This housing joins a welding robot's elbow joint to its forearm roll drive. Datum: the elbow axis, along y; x forward, z up; mm.

- Elbow reducer: seats at y −62, body 140 by 40 deep, twelve M6 on 158. Three of these also hold the elbow's stop.
- Its motor plate: at y 8, three M8 at (x, z) (−116, −60), (−112, −122), (−7, −112).
- Hollow roll shaft: along x at y 0, z 110. Tail bearing 78 outside, x 30–40; seal 72 outside, x 20–28; wheel 117 across, x 63–79.
- Roll gearbox: at y 48.2, z 41.2; flange 74 against x 50, body 56 behind it, eight M4 on 65.
- Gear cover: at x 82, five M8 and two 6 mm pins. It clamps the outer ring of the roll shaft's crossed roller bearing, 130 outside, against this housing.
- Wire feeder: four M8 at x −20 and −90, y −26 and 64, on z 93.
- Side lid: at y 92.

Reducer peak torque 560 N m, roll 120; feeder 440 N when braking; elbow stop 15 kN when struck, 87 mm from the axis. Every kilogram loads the shoulder. 600 a year.

The part is a box for the motor, a barrel for the reducer and a gear case across the front, with cable ways between them. Only a cored casting joins these in one piece, and at 600 a year sand moulds are enough. A356 keeps the weight off the shoulder.

The roll mesh sets the accuracy. Its tail bearing seat, gearbox pilot and pin holes are all cut from the same side, square to the face at x 82, so the 84 mm centre distance does not depend on turning the part over. The pilot is 14 mm deep, because it takes the tooth force: 120 N m on 57 mm is 2.1 kN.

Box walls are 6 mm. The gear case is 16 mm over the top of the wheel and 31 mm at its sides, so that metal can flow to its screw bosses while they freeze. The sides freeze last, and need a riser or chills. Ribs stiffen the tail tube and tie the barrel to the front. The feeder's threads sit in bosses deep enough for 14 mm of M8 in aluminium.

The stop loads the reducer's joint most: 15 kN at 87 mm is 1.3 kN m. Twelve M6 at 10 kN each, with a friction of 0.15 at 79 mm, hold 1.4 kN m. That is enough for the reducer's flange, but only with every screw fully tightened. The ring under the stop is clamped by just seven of them, which hold 0.8 kN m, so a blow makes it slip and bends its screws. Two 6 mm pins must be added between this ring and the barrel's face, 94 mm from the axis and 45 degrees to each side of the stop's middle. Even without friction each takes 8 kN, which is 110 MPa on 12 mm of aluminium.

CAD program (build123d, mm):

```python
"""Elbow housing."""

import math
from collections import namedtuple
from functools import cache
from build123d import *

ELBOW_RISE = 110
DRAFT = 1.5
STOCK = 3
LEAD_IN = 0.5
PITCH = {3: 0.5, 4: 0.7, 5: 0.8, 6: 1, 8: 1.25, 10: 1.5, 12: 1.5, 16: 1.5}  # M12 and M16 fine: plugs and glands
CLEARANCE = {3: 3.4, 4: 4.5, 5: 5.5, 6: 6.6, 8: 9, 10: 11, 16: 18.5}
Ring = namedtuple("Ring", "bore outside width")
Bearing = namedtuple("Bearing", "bore outside width journal housing")  # journal and housing are the diameters of its seats
ROLL_TAIL_BEARING = Bearing(60, 78, 10, 60.02, 78.02)  # 61812; its outer ring slides in H7
ROLL_TAIL_SEAL = Ring(60, 72, 8)
Gear = namedtuple("Gear", "module teeth low high backlash shift", defaults=[0])
Servo = namedtuple("Servo", "size flange stator brake resolver cap pilot nose holes screw shaft reach")
ROLL_HEAD = Servo(56, 6, 55, 0, 0, 0, 74, 0, 0, 4, 14, 30)  # the roll motor's planetary gearbox
ROLL_HEAD_SCREWS = (65, 8)
ELBOW_CORNERS = [(58, 84, 14), (-112, 84, 22), (-162, 30, 22), (-162, -110, 25), (-105, -170, 25), (-46, -170, 20), (46, -108, 16)]
ELBOW_SEAT = -62
ELBOW_SEAM = 92
ELBOW_WALL = 6
ELBOW_SCREWS = [(49, 75), (-25, 77), (-98, 77), (-155, 10), (-155, -85), (-100, -162), (-30, -151), (42, -58)]
BARREL_RADIUS, BARREL_BACK = 100, -41
BARREL_WEB, BARREL_WEB_AT = [(42, -12, 2), (87, -12, 4), (91, -58, 5), (53, -92, 5), (42, -92, 2)], -45
RIB, TUBE_RIB = 8, [(14, 30), (55, 30), (55, 90)]  # thickness; over and beside the hose tube
FEEDER_BOSSES, FEEDER_FACE = [(x, y) for x in (-20, -90) for y in (-26, 64)], 93  # four M8 for the wire feeder
ELBOW_EARTHS = [(-115, -22), (-115, 2)]
REDUCER_FLANGE = (175, 14, 158)
REDUCER_BODY = (140, 40)
MOTOR_PLATE, MOTOR_POSTS = (8, 14), [(-116, -60), (-112, -122), (-7, -112)]
ROLL_WHEEL, ROLL_PINION, ROLL_MOTOR_ANGLE = Gear(1.5, 76, 63, 79, 0.06), Gear(1.5, 36, 62, 80, 0.06), -55
ROLL_TUBE = 12
ROLL_BACK = 47
ROLL_JOINT = 82
ROLL_CASE_WALL = 16
ROLL_CASE_PLAN = [(0, ELBOW_RISE, 91), (-69, 96, 21), (-52, 28, -18), (-18, -31, 9), (16, -31, 9), (35, -27, -9), (55, -4, 14), (48, 41, 43)]
ROLL_SCREWS = [(76, 84), (52, 172), (-30, 185), (-80, 104), (56, -7)]  # the last stands below the pinion, clear of it
ROLL_DOWELS = [(80, 124), (-62, 162)]
ROLL_MOTOR_SEAT = 50
ROLL_TAIL_AT = 30
AXES = {"X": Vector(1, 0, 0), "Y": Vector(0, 1, 0), "Z": Vector(0, 0, 1)}
CUT = Mode.SUBTRACT


def point(axis, at, level):
    u, v = at
    return Vector({"X": (level, u, v), "Y": (u, level, v), "Z": (u, v, level)}[axis])


def on(axis, at, level, way=1, turn=0):
    """A place whose z runs along the axis, or against it."""
    return Plane(point(axis, at, level), point(axis, polar(1, turn), 0), AXES[axis] * way).location


def polar(radius, angle, about=(0, 0)):
    return about[0] + radius * math.cos(math.radians(angle)), about[1] + radius * math.sin(math.radians(angle))


def heading(a, b):
    return math.degrees(math.atan2(b[1] - a[1], b[0] - a[0]))


def bolt_circle(diameter, count, start=0, about=(0, 0)):
    return [polar(diameter / 2, start + 360 * k / count, about) for k in range(count)]


def disc(radius, at=(0, 0)):
    return [(*at, radius)]


def corners(polygon):
    """The plan of a polygon with rounded corners."""
    plan = []
    for before, (u, v, radius), after in zip(polygon[-1:] + polygon, polygon, polygon[1:] + polygon[:1]):
        way = heading(before, (u, v))
        bend = (heading((u, v), after) - way + 180) % 360 - 180
        radius = math.copysign(radius, bend)
        plan.append((*polar(radius / math.cos(math.radians(bend / 2)), way + 90 + bend / 2, (u, v)), radius))
    return plan


def box(u0, v0, u1, v1, radius):
    return corners([(u0, v0, radius), (u1, v0, radius), (u1, v1, radius), (u0, v1, radius)])


def grown(plan, by):
    return [(u, v, radius + by) for u, v, radius in plan]


def face(plan):
    """The sketch inside a plan."""
    with BuildSketch() as sketch:
        if len(plan) == 1:
            with Locations(plan[0][:2]):
                Circle(plan[0][2])
        else:
            pairs = list(zip(plan, plan[1:] + plan[:1]))
            outward = [heading(a, b) - math.degrees(math.acos((a[2] - b[2]) / math.dist(a[:2], b[:2]))) for a, b in pairs]
            with BuildLine():
                for k, (a, b) in enumerate(pairs):
                    sweep = (outward[k] - outward[k - 1]) % 360 - 360 * (a[2] < 0)
                    ThreePointArc(*[polar(a[2], outward[k - 1] + sweep * part, a) for part in (0, 0.5, 1)])
                    Line(polar(a[2], outward[k], a), polar(b[2], outward[k], b))
            make_face()
    return sketch.face()


def chamfered(profile):
    points = []
    for before, here, after in zip(profile[-1:] + profile, profile, profile[1:] + profile[:1]):
        points += [polar(here[2], heading(here, to), here) for to in (before, after)] if here[2:] else [here]
    return points


def pad(axis, plan, start, end, draft=DRAFT, edge=0, mode=Mode.ADD):
    """A plan extruded from start to end, with draft, and a radius round its far edge."""
    place = on(axis, (0, 0), start, math.copysign(1, end - start))
    if Plane(place).y_dir.dot(point(axis, (0, 1), 0)) < 0:
        plan = [(u, -v, radius) for u, v, radius in reversed(plan)]
    with BuildPart() as block:
        extrude(face(plan), abs(end - start), dir=(0, 0, 1), taper=draft)
        if edge:
            fillet(block.faces().sort_by(Axis.Z)[-1].edges(), edge)
    add(place * block.part, mode=mode)


def bosses(axis, places, radius, start, end, draft=3, edge=0, mode=Mode.ADD):
    with BuildPart() as boss:
        pad(axis, disc(radius), start, end, draft, edge)
    add([Pos(point(axis, at, 0)) * boss.part for at in places], mode=mode)


def turned(profile, place=Location(), mode=Mode.ADD):
    with BuildPart() as body:
        with BuildSketch(Plane.XZ):
            Polygon(*chamfered(profile), align=None)
        revolve(axis=Axis.Z)
    add(place * body.part, mode=mode)


def blend(part, radius):
    """A casting radius where the last feature met the body."""
    fillet(part.edges(Select.NEW), radius)


Cut = namedtuple("Cut", "kind name axis places size mouth floor frame", defaults=[None])  # a slanted cut has a frame of its own


def milled(name, axis, plan, mouth, floor):
    return Cut("mill", name, axis, plan, 0, mouth, floor)


def hole(kind):
    return lambda name, axis, places, size, mouth, floor: Cut(kind, name, axis, places, size, mouth, floor)


seat, recess, drilled, tapped, reamed, countersunk = map(hole, ("seat", "recess", "drill", "tap", "ream", "sink"))
CENTRE = [(0, 0)]
DRILL_POINT = math.tan(math.radians(20))
TAP_RUNOUT, REAM_RUNOUT, REAM_STOCK, SUNK_HEAD = 2, 1, (0.2, 0.5), 2.24


def core_size(cut):
    """The drill that goes before a tap or a reamer."""
    return round(cut.size - (PITCH[cut.size] if cut.kind == "tap" else REAM_STOCK[cut.size > 13]), 1)


def hole_profile(cut):
    r, depth = cut.size / 2, abs(cut.mouth - cut.floor)
    if cut.kind == "seat":
        return [(0, 0), (r + LEAD_IN, 0), (r, -LEAD_IN), (r, -depth), (0, -depth)]
    if cut.kind == "recess":
        return [(0, 0), (r, 0), (r, -depth), (0, -depth)]
    if cut.kind == "sink":
        head, r = SUNK_HEAD * r, CLEARANCE[cut.size] / 2
        return [(0, 0), (head, 0), (r, r - head), (r, -depth), (0, -depth)]
    if cut.kind == "drill":
        return [(0, 0), (r, 0), (r, -depth), (0, -depth - r * DRILL_POINT)]
    core, end = core_size(cut) / 2, depth + (TAP_RUNOUT * PITCH[cut.size] if cut.kind == "tap" else REAM_RUNOUT)
    return [(0, 0), (r, 0), (r, -depth), (core, -depth), (core, -end), (0, -end - core * DRILL_POINT)]


def machine(cuts):
    tools = []
    for cut in cuts:
        with BuildPart() as tool:
            if cut.kind in ("mill", "undercut"):
                pad(cut.axis, cut.places, cut.mouth, cut.floor, draft=0)
                places = [Location()]
            elif cut.kind == "rim":
                pad(cut.axis, cut.places, cut.mouth, cut.floor, draft=0)
                pad(cut.axis, [cut.size], cut.mouth, cut.floor, draft=0, mode=CUT)
                places = [Location()]
            else:
                turned(hole_profile(cut))
                places = [on(cut.axis, at, cut.mouth, math.copysign(1, cut.mouth - cut.floor)) for at in cut.places]
        tools += [(cut.frame or Location()) * place * tool.part for place in places]
    if tools:
        add(tools, mode=CUT)


def cored(outside, room):
    with BuildPart() as casting:
        add(outside)
        add(room, mode=CUT)
    return casting.part


def tip(gear):
    return round(gear.module * (gear.teeth + 2 + 2 * gear.shift), 2)


def centres(a, b):
    return a.module * (a.teeth + b.teeth) / 2


ROLL_AXIS = (0, ELBOW_RISE)
ROLL_MOTOR_AT = polar(centres(ROLL_WHEEL, ROLL_PINION), ROLL_MOTOR_ANGLE, ROLL_AXIS)
GEARBOX_SCREWS = bolt_circle(*ROLL_HEAD_SCREWS, about=ROLL_MOTOR_AT)
REDUCER_SCREWS = bolt_circle(REDUCER_FLANGE[2], 12)
ROLL_FACE_PLAN = grown(ROLL_CASE_PLAN, 2)
ELBOW_HOUSING_CUTS = [
    milled("reducer face", "Y", disc(BARREL_RADIUS + 2), ELBOW_SEAT - STOCK - 1, ELBOW_SEAT),
    seat("reducer", "Y", CENTRE, REDUCER_BODY[0], ELBOW_SEAT, ELBOW_SEAT + REDUCER_BODY[1] + 1),
    tapped("reducer screws", "Y", REDUCER_SCREWS, 6, ELBOW_SEAT, ELBOW_SEAT + 15.5),
    milled("cover face", "Y", grown(corners(ELBOW_CORNERS), 14), ELBOW_SEAM + STOCK + 1, ELBOW_SEAM),
    tapped("cover screws", "Y", ELBOW_SCREWS, 6, ELBOW_SEAM, ELBOW_SEAM - 13),
    recess("motor and earth posts", "Y", MOTOR_POSTS + ELBOW_EARTHS, 24, MOTOR_PLATE[0] + STOCK, MOTOR_PLATE[0]),
    tapped("motor plate screws", "Y", MOTOR_POSTS, 8, MOTOR_PLATE[0], MOTOR_PLATE[0] - 17),
    tapped("earth screws", "Y", ELBOW_EARTHS, 5, MOTOR_PLATE[0], MOTOR_PLATE[0] - 9),
    recess("feeder seats", "Z", FEEDER_BOSSES, 28, FEEDER_FACE + STOCK, FEEDER_FACE),
    tapped("feeder screws", "Z", FEEDER_BOSSES, 8, FEEDER_FACE, FEEDER_FACE - 14),
    milled("gear case face", "X", ROLL_FACE_PLAN, BARREL_RADIUS, ROLL_JOINT),
    recess("wheel room", "X", [ROLL_AXIS], tip(ROLL_WHEEL) + 3, ROLL_JOINT, ROLL_WHEEL.low - 2),
    seat("tail bearing", "X", [ROLL_AXIS], ROLL_TAIL_BEARING.housing, ROLL_WHEEL.low - 2, ROLL_TAIL_AT),
    seat("tail seal", "X", [ROLL_AXIS], ROLL_TAIL_SEAL.outside, ROLL_TAIL_AT, ROLL_TAIL_AT - 10),
    recess("hose way", "X", [ROLL_AXIS], 63, ROLL_TAIL_AT - 10, ROLL_TUBE - 1),
    recess("pinion room", "X", [ROLL_MOTOR_AT], ROLL_HEAD.pilot + 1, ROLL_JOINT, ROLL_MOTOR_SEAT),
    seat("motor pilot", "X", [ROLL_MOTOR_AT], ROLL_HEAD.size, ROLL_MOTOR_SEAT, ROLL_MOTOR_SEAT - 15),
    tapped("motor screws", "X", GEARBOX_SCREWS, 4, ROLL_MOTOR_SEAT, ROLL_MOTOR_SEAT - 9.5),
    tapped("gear cover screws", "X", ROLL_SCREWS, 8, ROLL_JOINT, ROLL_JOINT - 17),
    reamed("dowels", "X", ROLL_DOWELS, 6, ROLL_JOINT, ROLL_JOINT - 9)]


@cache
def elbow_housing_outside():
    with BuildPart() as housing:
        pad("X", ROLL_CASE_PLAN, ROLL_JOINT + STOCK, ROLL_BACK, edge=6)
        pad("X", disc(48, ROLL_AXIS), ROLL_BACK + 2, ROLL_TUBE, 3, edge=5)
        blend(housing, 4)
        pad("Y", corners([(x, ELBOW_RISE + r, 1) for x, r in TUBE_RIB]), -RIB / 2, RIB / 2, 0)
        pad("Z", corners([(x, r, 1) for x, r in TUBE_RIB]), ELBOW_RISE - RIB, ELBOW_RISE, 0)
        pad("Y", disc(BARREL_RADIUS + 4), ELBOW_SEAT - STOCK, -110, 0, mode=CUT)
        pad("Y", corners(ELBOW_CORNERS), ELBOW_SEAM + STOCK, ELBOW_SEAT + 5, 1, edge=6)
        pad("Y", disc(BARREL_RADIUS), ELBOW_SEAT - STOCK, BARREL_BACK, 2, edge=3)
        pad("Y", disc(78), ELBOW_SEAT, ELBOW_SEAT + 48, 1, edge=3)
        pad("Y", corners(BARREL_WEB), BARREL_WEB_AT, BARREL_WEB_AT + RIB, 0, edge=1.5)
        pad("X", box(0, -38, 50, 20, 8), 45, ROLL_JOINT - 3, 4, edge=3)  # over the cable passage
        bosses("Z", FEEDER_BOSSES, 13, FEEDER_FACE - 15, FEEDER_FACE + 2, 5)
    return housing.part


@cache
def elbow_housing_rooms():
    with BuildPart() as gear_room:
        pad("X", disc(ROLL_CASE_PLAN[0][2] - ROLL_CASE_WALL, ROLL_AXIS), 90, ROLL_BACK + 9, edge=4)
        pad("X", box(-95, 0, 95, ELBOW_RISE + 12, 1), ROLL_BACK, 92, 0, mode=CUT)
        bosses("X", ROLL_SCREWS + ROLL_DOWELS, 9.5, ROLL_BACK, 92, DRAFT, mode=CUT)
        for at in ROLL_SCREWS[1:3] + ROLL_DOWELS:  # ribs, whose ends clamp the outer ring of the crossed rollers
            pad("X", [(*at, 6), (*polar(50, heading(ROLL_AXIS, at), ROLL_AXIS), 6)], ROLL_BACK, 92, mode=CUT)
    with BuildPart() as room:
        pad("Y", grown(corners(ELBOW_CORNERS), -ELBOW_WALL), ELBOW_SEAM + STOCK + 1, ELBOW_SEAT + 5 + ELBOW_WALL, 1, edge=4)
        pad("Y", disc(88), ELBOW_SEAT, BARREL_BACK, 2, mode=CUT)
        pad("X", disc(46, ROLL_AXIS), 70, ROLL_TUBE, 0, mode=CUT)
        pad("X", disc(42, ROLL_MOTOR_AT), 70, ROLL_MOTOR_SEAT - 14, 0, mode=CUT)
        bosses("Y", ELBOW_SCREWS, 7.5, ELBOW_SEAM + 5, ELBOW_SEAM - 20, 0, mode=CUT)
        bosses("Z", FEEDER_BOSSES, 11, FEEDER_FACE, FEEDER_FACE - 21, mode=CUT)
        bosses("Y", MOTOR_POSTS + ELBOW_EARTHS, 10, ELBOW_SEAT, MOTOR_PLATE[0] + 2, 1, mode=CUT)
        pad("Y", disc(REDUCER_BODY[0] / 2 - STOCK), ELBOW_SEAT + REDUCER_BODY[1] - 2, ELBOW_SEAT - 30, 0)
        pad("Z", corners([(95, -18, 3), (95, 7, 3), (40, 50, 3), (40, 4, 3)]), -25, -3, 0)  # cable passage
        pad("X", box(-17, -10, 4, 40, 6), 40, ROLL_JOINT - 8, 0)
        pad("X", disc(ROLL_HEAD.size / 2 - STOCK, ROLL_MOTOR_AT), 25, 60, 0)
        pad("X", disc(ROLL_HEAD.pilot / 2 - STOCK, ROLL_MOTOR_AT), ROLL_MOTOR_SEAT + STOCK, 95, 0)
        add(gear_room.part)
        turned([(0, ROLL_TUBE - 1), (25, ROLL_TUBE - 1), (28, 23), (33, 23), (36, 64), (57, 64), (57, 95), (0, 95)], on("X", ROLL_AXIS, 0))
    return room.part


with BuildPart() as housing:
    add(cored(elbow_housing_outside(), elbow_housing_rooms()))
    machine(ELBOW_HOUSING_CUTS)

result = housing.part
```
